The front ring of a dummy cinema lens on a camera drone: it finishes the barrel and shields the real lens inside. Measure x forward from the barrel's front face, on the lens axis.

The barrel is 28 mm across there. The real lens is 17.5 mm in diameter and ends at x 7.4; it sees very wide, so keep everything outside 80 degrees from its axis. The camera body behind is 20 mm wide and warms up.

Between each side of the camera and the barrel is a pocket 1.4 mm wide and 10.8 high, open at the front and reaching back to x -6.8. The camera's M2 screws cross it at x -3.9, 3.2 mm above and below the axis. Use them; there is no place for more. The hood is the first thing to touch in a crash and should be quick to replace. We need 150 a year.

Those screws can hold the hood too. Two tongues, 1.2 mm thick and 10.6 high, reach back into the pockets to x -6.5, with 2.2 mm holes where the screws cross. Their tips are tapered so they slide in. Four screws out, and a broken hood pulls off forward.

The ring is 29.4 mm across and ends at x 7.0, just behind the lens's front. Its bore of 18.1 mm leaves 0.3 mm round the lens. Above and below, a petal runs on to x 9.5 and takes the first touch. The petals' inner edges lie 14 mm off the axis and only 2.1 mm ahead of the lens, so they stay just outside the 80 degrees.

Four curved slits round the bore let warm air out. PA12 powder printing with the axis upright keeps the ring round, and the nylon is tough enough for knocks.

CAD program (CadQuery, mm):

```python
"""Lens hood. Front ring with two petals; its tongues reach back under the camera's screws.

x runs forward on the lens axis; the barrel's front face, the brief's x 0, lies at x 42.5 here.
"""

import math
import cadquery as cq

M2_CLEAR = 2.2
PLAY = 0.3
PUSH = 0.1
HOOD = [(42.5, 14), (43, 14.7), (45.4, 14.7), (45.7, 14.2), (46.3, 14.2), (46.6, 14.7), (49.5, 14.7)]
PETAL_R, PETAL_X, PETAL_W = 15.3, (46.8, 52.0), (19.0, 13.0)
CAMERA = (21.2, 20.0, 19.5)
CAMERA_LENS = 17.5
CAMERA_SCREW_X = 38.6
CAMERA_SCREW_PITCH = 6.4
TONGUE_X, TONGUE_H, TONGUE_T = 36.0, 10.6, 1.2
SIDES = (-1, 1)


def polar(radius, angle, centre=(0, 0)):
    return centre[0] + radius * math.cos(math.radians(angle)), centre[1] + radius * math.sin(math.radians(angle))


def arc_slot(plane, radius, start, end, width):
    """A round-ended slot on a circle about the origin, anticlockwise from start to end."""
    outer, inner, middle = radius + width / 2, radius - width / 2, (start + end) / 2
    return (
        plane.moveTo(*polar(outer, start))
        .threePointArc(polar(outer, middle), polar(outer, end))
        .threePointArc(polar(width / 2, end + 90, polar(radius, end)), polar(inner, end))
        .threePointArc(polar(inner, middle), polar(inner, start))
        .threePointArc(polar(width / 2, start - 90, polar(radius, start)), polar(outer, start))
        .close()
    )


def both_sides(x, y):
    return [(x, s * y) for s in SIDES]


start, (end, outer) = HOOD[0][0], HOOD[-1]
bore = CAMERA_LENS / 2 + PLAY

shape = (
    cq.Workplane("XY", origin=(0, 0, -2 * PETAL_R))
    .polyline([*both_sides(PETAL_X[0], PETAL_W[0] / 2), (end, PETAL_W[0] / 2), *both_sides(PETAL_X[1], PETAL_W[1] / 2)[::-1], (end, -PETAL_W[0] / 2)])
    .close()
    .extrude(4 * PETAL_R)
    .edges("|Z and >X")
    .fillet(3)
)
petals = (
    cq.Workplane("XY")
    .polyline([(PETAL_X[0], outer - 1), (PETAL_X[0], outer - 0.2), (PETAL_X[0] + 0.8, PETAL_R), (PETAL_X[1], PETAL_R), (PETAL_X[1], outer - 0.7), (end, outer - 1.2)])
    .close()
    .revolve(360, (0, 0, 0), (1, 0, 0))
    .intersect(shape)
)

hood = (
    cq.Workplane("XY")
    .polyline([(start, bore), *HOOD, (end, outer - 1.2), (end - 1.6, outer - 1.8), (end - 1.6, bore + 2.2), (end - 0.8, bore + 1.6), (end - 0.8, bore)])
    .close()
    .revolve(360, (0, 0, 0), (1, 0, 0))
    .union(petals)
)

# tongues with tapered tips
half = TONGUE_T / 2
tongue = (
    cq.Workplane("XY", origin=(0, 0, -TONGUE_H / 2))
    .polyline([*both_sides(TONGUE_X, half - PLAY), (TONGUE_X + 2 * PLAY, half), (start, half), (start, -half), (TONGUE_X + 2 * PLAY, -half)])
    .close()
    .extrude(TONGUE_H)
)
for x, y in both_sides(0, (CAMERA[1] + TONGUE_T) / 2 + PUSH):
    hood = hood.union(tongue.translate((x, y, 0)))

screws = (
    cq.Workplane("XZ")
    .pushPoints(both_sides(CAMERA_SCREW_X, CAMERA_SCREW_PITCH / 2))
    .circle(M2_CLEAR / 2)
    .extrude(outer, both=True)
)
hood = hood.cut(screws)

# air slits round the lens
for angle in (32, 126, 212, 306):
    slit = arc_slot(cq.Workplane("YZ", origin=(start, 0, 0)), bore + 2.9, angle, angle + 22, 1.2)
    hood = hood.cut(slit.extrude(end - start - 1))

result = hood
```
